The fixed half of the joint at which a drone's rotor arm folds. One piece serves all four arms, two of them upside down; 80,000 a year.

Datum: centre of the upright joint face; x outboard, y toward the latch, z along the hinge pin.
- Inboard: carbon tube, 66 mm outside, 60 mm bore, ending at x −146.
- Hinge: 10 mm pin at (0, −50); the moving half is 47.8 mm tall there and stops on the joint face.
- Latch: M5 link at y 50, z 0, pulling 2 kN, swung in from the side. Its lever presses at x −7.5, z ±19.5 to ±25.
- Lever's catch: 5 mm pivot at (−133, 38.5), on a lug 8.6 mm wide.
- Lever sensor: 6.5 × 18 mm at x −108, face at y 44.
- Cables in an 18 mm sleeve pass inside.
- Rotor thrust: 840 N at x 560. Outdoors.

Because two arms use it upside down, everything is symmetric about z = 0, which also becomes the die's parting plane.

The tube is bonded over a 59.8 mm spigot, 55 mm long, with two rivets. The spigot's root carries 840 N × 706 mm = 593 N·m; at 59.8 × 52 mm that is 66 MPa. Outboard of it the head is an eight-sided box with 3.6 mm walls, open for the cables.

Two 7 mm ears hold the pin, 48 mm apart. The latch lug is 7.5 mm thick and slotted from the side so that the link can swing in. The lever's cams would bend it at its foot, so the root has a 9 mm radius and two 6 mm ribs stand behind it.

It is die-cast in A380 with three slides: from the spigot, from the hinge, and between the ribs. Joint face, fork and slot are milled and the pivots reamed, since the closed arm's angle depends on them.

The part in CadQuery (millimetres):

```python
"""Inner arm."""

import math
import cadquery as cq

DRAFT = 1.0
CAST_DRAFT = 1.5


def slope(angle):
    return math.tan(math.radians(angle))


INNER_D, INNER_HEAD, INNER_WALL = 66, 125, 3.6
INNER_COLLAR, INNER_RIVET, RIVET_D = 146, 18, 4.9
INNER_BORE, SPIGOT_L, SPIGOT_BORE = 60, 55, 52
HEAD_SECTION = [(37, 0), (36.5, 19, 4), (20, 36, 4)]
PIVOT_Y = -50
PIVOT_D = 10
EAR_Z, EAR_T, EAR_R, FORK_Y, FORK_R = 24, 7, 11.5, -37.3, 3.175
STOCK = 0.5  # left on cast faces that are machined
GLUE_GAP = 0.2
LATCH_Y = 50
LINK_LUG = 11.5
LINK_GAP = 4.3
CATCH_T, CATCH_Y, CATCH_Z = 7.5, 58, 27
CATCH_FOOT, CATCH_R = 36, 9  # the lug's root, rounded under the cams
GUSSET_L, GUSSET_Y, GUSSET_Z, GUSSET_T = 45, 46, 18.5, 6  # two ribs back the lug between the lever's cheeks
SAFETY_X = -133
SAFETY_SEAT = 33.4
SAFETY_TOE = 5.4
SAFETY_GAP = 9
SAFETY_Y = SAFETY_SEAT + SAFETY_TOE - 2 * SAFETY_GAP * slope(DRAFT)
SENSOR_X = -108
SENSOR_D = 6.5


def outline(on, points):
    """Draws a closed outline on a workplane through points (x, y) or (x, y, radius)."""
    spots = [cq.Vector(p[0], p[1]) for p in points]
    for k, (p, here) in enumerate(zip(points, spots)):
        radius = p[2] if len(p) > 2 else 0
        start = here
        if radius:
            a = (spots[k - 1] - here).normalized()
            b = (spots[(k + 1) % len(spots)] - here).normalized()
            half = math.acos(a.dot(b)) / 2
            reach = radius / math.tan(half)
            start, end = here + a * reach, here + b * reach
            middle = here + (a + b).normalized() * (radius / math.sin(half) - radius)
        on = on.lineTo(start.x, start.y) if k else on.moveTo(start.x, start.y)
        if radius:
            on = on.threePointArc(middle, end)
    return on.close()


def oblong(w, h, r, x=0, y=0):
    return [(x - w / 2, y - h / 2, r), (x + w / 2, y - h / 2, r), (x + w / 2, y + h / 2, r), (x - w / 2, y + h / 2, r)]


def about_x(half):
    """Completes half an outline that is symmetric about the sketch's x axis."""
    return [*half, *((p[0], -p[1], *p[2:]) for p in half[::-1] if p[1])]


def octagon(inset=0):
    quarter = [(y - inset * (1 if k < 2 else 0.42), z - inset * (0, 0.42, 1)[k], *r) for k, (y, z, *r) in enumerate(HEAD_SECTION)]
    return about_x([*quarter, *((-p[0], *p[1:]) for p in quarter[::-1])])


def from_hinge(x):
    """A workplane across the arm at x that faces the spigot; its x axis is the arm's y."""
    return cq.Workplane(cq.Plane(origin=(x, 0, 0), xDir=(0, 1, 0), normal=(-1, 0, 0)))


def pad_both(points, half, draft=DRAFT):
    """Extrudes to both sides of the parting plane."""
    upper = outline(cq.Workplane("XY"), points).extrude(half, taper=draft)
    return upper.union(upper.mirror("XY"))


def turned(profile):
    """Revolves a profile of (x, radius) about the arm's axis."""
    return cq.Workplane("XY").polyline(profile).close().revolve(360, (0, 0, 0), (1, 0, 0))


SPIGOT_R, RIVET_X = (INNER_BORE - GLUE_GAP) / 2, -INNER_COLLAR - INNER_RIVET
end = -INNER_COLLAR - SPIGOT_L

# The casting
head_block = outline(from_hinge(STOCK), octagon()).extrude(STOCK + INNER_HEAD, taper=DRAFT)
spigot = turned([
    (end, 0), (end, SPIGOT_R - 1), (end + 1, SPIGOT_R), (-INNER_COLLAR, SPIGOT_R),
    (-INNER_COLLAR, INNER_D / 2), (1 - INNER_HEAD, INNER_D / 2), (1 - INNER_HEAD, 0),
])
seat = pad_both([
    (1 - INNER_COLLAR, 30), (1 - INNER_HEAD, 30), (1 - INNER_HEAD, SAFETY_SEAT), (1 - INNER_COLLAR, SAFETY_SEAT),
], LINK_LUG)
safety_lug = pad_both([
    (SAFETY_X - 5.3, 31), (SAFETY_X + 5.3, 31), (SAFETY_X + 5.3, SAFETY_Y + 5.3, 5), (SAFETY_X - 5.3, SAFETY_Y + 5.3, 5),
], LINK_GAP)
ear = pad_both([
    (STOCK, -21), (-50, -21), (-50, -32, 4), (-6, PIVOT_Y - EAR_R, EAR_R),
    (EAR_R, PIVOT_Y - EAR_R, EAR_R - 0.5), (EAR_R, PIVOT_Y + EAR_R, EAR_R - 1), (STOCK, PIVOT_Y + EAR_R),
], EAR_Z + EAR_T)
catch = pad_both([
    (STOCK, 24), (STOCK, CATCH_Y), (-CATCH_T, CATCH_Y, 0.6), (-CATCH_T, CATCH_FOOT, CATCH_R), (-GUSSET_L, 24),
], CATCH_Z)
gusset = pad_both([
    (-1, 30), (-1, LATCH_Y), (1 - CATCH_T, LATCH_Y), (-CATCH_T, GUSSET_Y, 6), (-GUSSET_L, CATCH_FOOT - 1), (-GUSSET_L, 30),
], GUSSET_Z)
feet = pad_both(oblong(16, 7, 3, -62), 41, 3)

casting = (
    head_block.union(spigot).union(seat).union(safety_lug)
    .union(ear).union(catch).union(gusset).union(feet)
)

# What two slides leave hollow: from the spigot, and from the hinge
bore, meet = SPIGOT_BORE / 2, 4 - INNER_COLLAR
root_core = turned([(end - 1, 0), (end - 1, bore + 0.5), (meet, bore - 0.5), (meet, 0)])

neck_r, neck_x = INNER_D / 2 - INNER_WALL, 5 - INNER_HEAD
neck_core = turned([(neck_x, 0), (neck_x, neck_r), (meet, neck_r - (neck_x - meet) * slope(CAST_DRAFT)), (meet, 0)])
head_core = (
    outline(from_hinge(STOCK), octagon(INNER_WALL)).extrude(STOCK + INNER_HEAD - 4, taper=DRAFT)
    .union(neck_core)
    .union(outline(from_hinge(STOCK), oblong(20, 55, 2.5, -19)).extrude(STOCK + 45, taper=DRAFT))
)
fork_core = (
    from_hinge(12).center(-42.5, 0).rect(45, 2 * (EAR_Z - 0.3)).extrude(58, taper=DRAFT)
    .cut(outline(cq.Workplane("YZ", origin=(-46, 0, 0)), octagon(-0.59)).extrude(58, taper=0.6))
)

# What a third slide leaves hollow between the two ribs
between = (
    cq.Workplane("XZ", origin=(0, CATCH_Y + 2, 0))
    .rect(3 * GUSSET_L, 2 * (GUSSET_Z - GUSSET_T) + 1)
    .extrude(CATCH_Y + 2 - 30, taper=CAST_DRAFT)
)
gusset_core = (
    outline(cq.Workplane("XY", origin=(0, 0, -GUSSET_Z)), [
        (0.9 - CATCH_T, CATCH_Y + 2), (0.3 - CATCH_T, CATCH_FOOT, 3), (-GUSSET_L, CATCH_FOOT - 1), (-GUSSET_L, CATCH_Y + 2),
    ])
    .extrude(2 * GUSSET_Z)
    .intersect(between)
    .cut(head_block)
)

casting = casting.cut(root_core).cut(head_core).cut(fork_core).cut(gusset_core)

# Machined faces
hinge_face = cq.Workplane("YZ").center(10.75, 0).rect(98.5, 80).extrude(2)
fork = (
    outline(cq.Workplane("YZ", origin=(-EAR_R - 1, 0, 0)), oblong(30, 2 * EAR_Z, FORK_R, FORK_Y - 15))
    .extrude(EAR_R + 1 + 13)
)
latch_slot = (
    cq.Workplane("YZ", origin=(-CATCH_T - 1, 0, 0))
    .center(LATCH_Y + 9.5, 0)
    .slot2D(20 + 2 * FORK_R, 2 * FORK_R)
    .extrude(CATCH_T + 2)
)

# Drilled holes
pivot_hole = cq.Workplane("XY", origin=(0, PIVOT_Y, 0)).circle(PIVOT_D / 2).extrude(EAR_Z + EAR_T + 1, both=True)
safety_hole = cq.Workplane("XY", origin=(SAFETY_X, SAFETY_Y, 0)).circle(5 / 2).extrude(LINK_GAP + 1, both=True)
sensor_hole = (
    cq.Workplane("XZ", origin=(SENSOR_X, HEAD_SECTION[0][0] + SENSOR_X * slope(DRAFT) + 1, 0))
    .circle((SENSOR_D + 0.1) / 2)
    .extrude(7)
)
rivet_holes = cq.Workplane("XZ", origin=(RIVET_X, 0, 0)).circle(RIVET_D / 2).extrude(SPIGOT_R + 1, both=True)

result = (
    casting.cut(hinge_face).cut(fork).cut(latch_slot)
    .cut(pivot_hole).cut(safety_hole).cut(sensor_hole).cut(rivet_holes)
)
```
